A thin ball bearing, 37 mm outside, sits in the underside of a nylon frame and carries a robot's spinning laser head. Your part keeps it there.

Datum: the frame's face round the bearing, which is flat out to 49 across. Pillars stand just outside that. The bearing's outer ring is 34.6 inside and stands 0.1 proud of the face. Within it a toothed ring, 32 across, turns with the head and passes down through your part. The frame has three 1.7 mm pilot holes, evenly spaced on a 42.6 circle, with 5.4 of depth. A circuit board lies 6 below the face.

When someone stands the robot on its head, 10 N pushes the bearing against your part. Ten a year, indoors.

A flat ring is enough. Its 35.2 bore overlaps the bearing's outer ring by 0.9 all round, stays off the inner ring, and clears the turning teeth by 1.6. Outside it is 48, just inside the pillars.

Because the bearing stands 0.1 proud, the ring meets it before it meets the frame, so the screws clamp the bearing without play. The 10 N shared by three screws is 3.3 N each, which 2 mm of PA12 carries easily. It is sintered flat from nylon powder, like any small plate that needs no tooling.

Holes of 2.6 clear 2.2 mm thread-forming screws. A 6.5 long screw goes 4.4 into the frame and stops short of its top. The 2 mm thickness and the low heads leave about 2 mm to the circuit board.

The model, in build123d:

```python
"""Bearing retainer. z = 0 is the side toward the circuit board; the bearing rests on z = 2, and the frame's face lies at z = 2.1."""

import math
from build123d import *

UP = (Align.CENTER, Align.CENTER, Align.MIN)
ST22_CLEAR = 2.6
SHOULDER_BORE = 35.2
RETAINER_D, RETAINER_T, RETAINER_R, RETAINER_SCREWS = 48, 2, 21.3, 3


def polar(r, angle):
    return r * math.cos(math.radians(angle)), r * math.sin(math.radians(angle))


def circle_of(r, count, start=0):
    return [polar(r, start + k * 360 / count) for k in range(count)]


RETAINER_HOLES = circle_of(RETAINER_R, RETAINER_SCREWS, 90)

with BuildPart() as retainer:
    Cylinder(RETAINER_D / 2, RETAINER_T, align=UP)
    Hole(SHOULDER_BORE / 2)
    with Locations(RETAINER_HOLES):
        Hole(ST22_CLEAR / 2)

result = retainer.part
```
